Out of the back of an air cylinder comes a rod that carries a trip flag on a 1/4-20 stud, screwed in by 12.8 mm and standing out 38 mm, where a knock of 150 N sideways must be expected. From the piston's clamping face the rod reaches 85.5 mm back, the last 65.5 mm outside the body, through a 16 mm bronze bush and an O-ring. Forward, it passes a piston hub 10 mm thick with an 11 mm bore and joins a second rod, whose hole is 11 mm wide for 4 mm and then M10 x 1 to 22 mm deep; this joint clamps the piston with 6 kN and sees 3 kN at each stop. 500 are needed a year.

303 stainless, turned from bar and finished to 15.94 mm, gives the seal a face that won't rust.

A 10.97 mm spigot, 13 mm long, passes the hub and enters the other rod by 3 mm, so it centres both. Then come a 3 mm relief and 13 mm of M10 x 1. The relief, 8.5 mm in diameter, is the weakest section: the clamping alone holds it at 6,000/56.7 = 106 MPa, and each stop adds 3,000/56.7 = 53 MPa if it took the whole load. That makes 159 MPa, under the 190 MPa or so at which even soft 303 yields. Because the stops repeat, both its corners are fully rounded at 0.75 mm.

The knock bends the rod by 150 x 103.5 mm = 15.5 N m at the body's face, about 39 MPa; what reaches the piston joint needs a test. The tail is tapped 1/4-20 for 16 mm and has 3 mm long flats, 13 mm across, to hold it while the stud is turned. The flats run out at 45 degrees, so the seal passes uncut.

CAD program (CadQuery, mm):

```python
"""Rear rod."""

import math
import cadquery as cq


class Thread:
    def __init__(self, d, pitch, drill):
        self.d, self.pitch, self.drill = d, pitch, drill


M10_FINE = Thread(10, 1, 9)
UNC_1_4 = Thread(6.35, 1.27, 5.1)  # 1/4-20 UNC
TAP_RUN = 2.5  # pitches of drilled hole under a blind thread
MOUTH = 0.35  # chamfer at the mouth of a tapped hole
DRILL_POINT = 140
LEAD = 0.5  # lead-in chamfer
EDGE = 0.3  # broken edge
SEAL_RAMP = 30  # angle of a lead-in that a seal passes
STROKE = 50
ROD_D = 16
BODY_L = 100
PISTON_L = 14
RECESS_DEPTH = 2
HUB_L = PISTON_L - 2 * RECESS_DEPTH
CAP_ZONE = (BODY_L - STROKE - PISTON_L) / 2
SPIGOT_D = 10.97
SPIGOT_L = 3
RELIEF_D, RELIEF_L = 8.5, 3
RELIEF_R = (M10_FINE.d - RELIEF_D) / 2  # both corners fully rounded, against fatigue
MALE_L = 13
ROD_RUN_D = 15.94
ROD_FLATS, REAR_FLATS_L = 13, 3  # they run out at 45 degrees, so that the rod seal passes uncut
ROD_THREAD_L = 16  # for the stud
REAR_ROD_OUT = 65.5
REAR_ROD_L = RECESS_DEPTH + CAP_ZONE + REAR_ROD_OUT
REAR_SPIGOT_L = HUB_L + SPIGOT_L


def point_length(d):
    return d / 2 / math.tan(math.radians(DRILL_POINT / 2))


def ramp_length(width):
    return width / math.tan(math.radians(SEAL_RAMP))


def drill_depth(thread, length):
    return math.ceil(length + TAP_RUN * thread.pitch)


def turned(points):
    """The half section through (diameter, z) points, revolved about z."""
    return (
        cq.Workplane("XZ")
        .polyline([(d / 2, z) for d, z in points])
        .close()
        .revolve(360, (0, 0), (0, 1))
    )


def tapped_hole(thread, length, lead=MOUTH):
    """A blind thread up from z = 0, over its drilled hole that ends in the drill's point."""
    depth = drill_depth(thread, length)
    return turned([
        (0, 0),
        (thread.d + 2 * lead, 0),
        (thread.d, lead),
        (thread.d, length),
        (thread.drill, length),
        (thread.drill, depth),
        (0, depth + point_length(thread.drill)),
    ])


def spanner_flats(d, across, z, length):
    """Two flats on a round of diameter d, up from z; they lead in and run out at 45 degrees."""
    flat, rise = across / 2, (d - across) / 2 + 1
    return (
        cq.Workplane("YZ")
        .polyline([
            (flat, z + EDGE),
            (flat - EDGE, z),
            (flat + rise, z),
            (flat + rise, z + length + rise),
            (flat, z + length),
        ])
        .close()
        .extrude(d, both=True)
        .mirror("XZ", union=True)
    )


def male_end(z, spigot_l):
    """Spigot and M10 x 1 thread, rising from a shoulder at z: (diameter, z) points."""
    relief = z + spigot_l
    tip = relief + RELIEF_L + MALE_L
    flank = (M10_FINE.d - RELIEF_D) / 2
    return [(SPIGOT_D, z), (SPIGOT_D, relief - LEAD), (M10_FINE.d, relief), (M10_FINE.d, tip - flank), (RELIEF_D, tip), (0, tip)]


def thread_relief(z):
    """The round-cornered relief between spigot and thread, up from z."""
    return (
        cq.Workplane("XZ")
        .moveTo(RELIEF_D / 2 + RELIEF_R, z + RELIEF_L / 2)
        .slot2D(RELIEF_L, 2 * RELIEF_R, 90)
        .revolve(360, (0, 0), (0, 1))
    )


def rod_tip():
    """The outer end of a piston rod, at z = 0, with the lead-in for its seal: (diameter, z) points."""
    return [(0, 0), (ROD_RUN_D - 2 * LEAD, 0), (ROD_RUN_D, ramp_length(LEAD))]


result = (
    turned([*rod_tip(), (ROD_RUN_D, REAR_ROD_L - EDGE), (ROD_RUN_D - 2 * EDGE, REAR_ROD_L),
            *male_end(REAR_ROD_L, REAR_SPIGOT_L)])
    .cut(thread_relief(REAR_ROD_L + REAR_SPIGOT_L))
    .cut(spanner_flats(ROD_D, ROD_FLATS, 0, REAR_FLATS_L))
    .cut(tapped_hole(UNC_1_4, ROD_THREAD_L))
)
```
